- The thumb piece on a bought two-axis stick in a toy remote. It also hides the mechanism.
- Datum: the stick's pivot, heights above it.
- Lever: 4 x 3 mm with rounded corners from 6.5 to 13 mm up. Below that it is 4 mm round.
- The lever tilts 25° every way and is centred by light springs.
- The frame beneath stays within 12 mm of the pivot, above pivot height.
- The circuit board lies 6.5 mm below the pivot.
- The case has a 27.6 mm round hole, its edge from 4 to 5.2 mm above the pivot.
- The thumb should find the top about 24 mm up and not slip.
- 400,000 a year, fitted by hand without tools or glue.

A part that tilts in a round hole without changing its gap has to be a sphere about the pivot. The cap is a half dome of 14 mm radius and 1 mm wall, which leaves just under 0.4 mm at the hole.

The rim ends level with the pivot. At 25° its low side drops 14 x sin 25° = 5.9 mm, only 0.6 mm above the board, so it can't go lower. The high side then rises 0.7 mm past the hole's edge and opens a narrow slit at full throw. I accept that.

A 10.4 mm stem rises to 24 mm, with a dished top and eight grooves for grip. Inside, a sleeve takes the lever in a pocket of 4.1 x 3.1 mm, and the flats stop it turning. A narrow rib down the middle of each long wall grips the lever, with 2.96 mm between the ribs. The sleeve resists spreading with about 1,000 N/mm, so 0.04 mm presses each rib with 40 N, and at a friction of 0.2 the cap goes on with 2 x 0.2 x 40 = 16 N. A light grip will do, as the dome can't pass the case's hole. A plain pocket with 0.06 mm of interference is too tight to fit by hand: it grips all round, stretches the sleeve by 2%, close to where ABS yields, and presses with about 15 MPa on 68 mm². At the same friction that takes some 200 N. The stem is cored round the sleeve to avoid a thick lump. The core runs up to 22 mm, which leaves 2 mm at the top and 1.3 mm under the grooves. One that stops at 19 mm leaves a ring about 4 mm thick and 5 mm high, against walls of 1 to 1.3 mm, which would sink and cool slowly. The cap is moulded in ABS, parted at the rim.

CAD program (build123d, mm):

```python
"""Stick cap. The origin is the stick's pivot."""

from math import acos, radians, sin, tan
from build123d import *

ADD, CUT = Mode.ADD, Mode.SUBTRACT
THIN = 1.0
DRAFT = 1.0
PIN_DRAFT = 0.6
STICK_PIVOT = 19
STICK_TOP = 43
DOME = 14
KNOB = 10.4
LEVER = 4
RIB, GRIP = 0.6, 0.04  # the ribs that hold the lever, and their interference across it


def rect(width, length, x=0, y=0, r=0):
    return [(x + a * width / 2, y + b * length / 2, r) for a, b in ((-1, -1), (1, -1), (1, 1), (-1, 1))]


def neighbours(points):
    return zip(points[-1:] + points[:-1], points, points[1:] + points[:1])


def inset(points, by):
    """An anticlockwise outline of (x, y) or (x, y, corner radius), moved inward."""
    moved = []
    for a, b, c in neighbours(points):
        u, v = (Vector(b[:2]) - Vector(a[:2])).normalized(), (Vector(c[:2]) - Vector(b[:2])).normalized()
        shift = Vector(-u.Y - v.Y, u.X + v.X) * (by / (1 + u.dot(v)))
        radius = max(b[2] - by * (1 if u.cross(v).Z > 0 else -1), 0.2) if len(b) > 2 and b[2] else 0
        moved.append((b[0] + shift.X, b[1] + shift.Y, radius))
    return moved


def outline(points, z=0, by=0):
    """The face inside an outline with rounded corners, at height z."""
    corners = []
    for a, b, c in neighbours(inset(points, by)):
        at = Vector(b[0], b[1], z)
        u, v = (Vector(a[0], a[1], z) - at).normalized(), (Vector(c[0], c[1], z) - at).normalized()
        half = acos(u.dot(v)) / 2
        corners.append([at + u * (b[2] / tan(half)), at + (u + v).normalized() * (b[2] / sin(half) - b[2]), at + v * (b[2] / tan(half))] if b[2] else [at])
    edges = []
    for corner, following in zip(corners, corners[1:] + corners[:1]):
        edges += [Edge.make_three_point_arc(*corner)] if len(corner) > 1 else []
        edges.append(Edge.make_line(corner[-1], following[0]))
    return Face(Wire(edges))


def lean(height, draft=DRAFT):
    return abs(height) * tan(radians(draft))


def pad(points, z0, z1, mode=ADD, draft=DRAFT, by=0):
    """An outline extruded from z0 to z1; it narrows toward z1 by the draft."""
    if draft:
        loft([outline(points, z0, by), outline(points, z1, by + lean(z1 - z0, draft))], ruled=True, mode=mode)
    else:
        extrude(outline(points, z0, by), z1 - z0, dir=(0, 0, 1), mode=mode)


def post(spots, diameter, z0, z1, mode=ADD, draft=PIN_DRAFT):
    """Round bosses or holes from z0 to z1; they have the diameter at z1 and widen toward z0 by the draft."""
    radii = [diameter / 2 + lean(z1 - z0, draft), diameter / 2][::1 if z1 > z0 else -1]
    with Locations(*[(x, y, (z0 + z1) / 2) for x, y in spots]):
        if draft:
            Cone(*radii, abs(z1 - z0), mode=mode)
        else:
            Cylinder(diameter / 2, abs(z1 - z0), mode=mode)


def spun(profile, mode=ADD, plane=Plane.XY):
    """A profile of (radius, height) revolved about the plane's normal."""
    section = Face(Wire.make_polygon([plane.from_local_coords((r, 0, z)) for r, z in profile]))
    revolve(section, Axis(plane.origin, plane.z_dir), mode=mode)


ORIGIN = [(0, 0)]
LEVER_FOOT, LEVER_TOP = 6.5, 13

height, r = STICK_TOP - STICK_PIVOT, KNOB / 2
with BuildPart() as cap:
    Sphere(DOME)
    spun([(0, 0), (r + 0.7, 0), (r, height - 0.8), (r - 0.8, height), (r - 2.4, height), (0, height - 0.5)])
    Sphere(DOME - THIN, mode=CUT)
    split(bisect_by=Plane.XY)
    post(ORIGIN, KNOB - 2.2, 0, height - 2, CUT, DRAFT)  # leaves an even top over stem and sleeve
    post(ORIGIN, LEVER + 1.9, height - 2, LEVER_FOOT + 1)
    pad(rect(LEVER + 0.1, LEVER - 0.9, r=0.8), LEVER_FOOT, LEVER_TOP, CUT, 0)
    post([(0, side * (LEVER - 1 - GRIP + RIB) / 2) for side in (-1, 1)], RIB, LEVER_FOOT + 1.5, LEVER_TOP, draft=0)  # ribs that grip the lever's flats
    post(ORIGIN, 2.6, LEVER_TOP, height - 2, CUT)
    with Locations((0, 0, height + 0.2)):
        with PolarLocations(r - 0.8, 8):
            Box(3.4, 1.3, 1.3, rotation=(45, 0, 0), mode=CUT)

result = cap.part
```
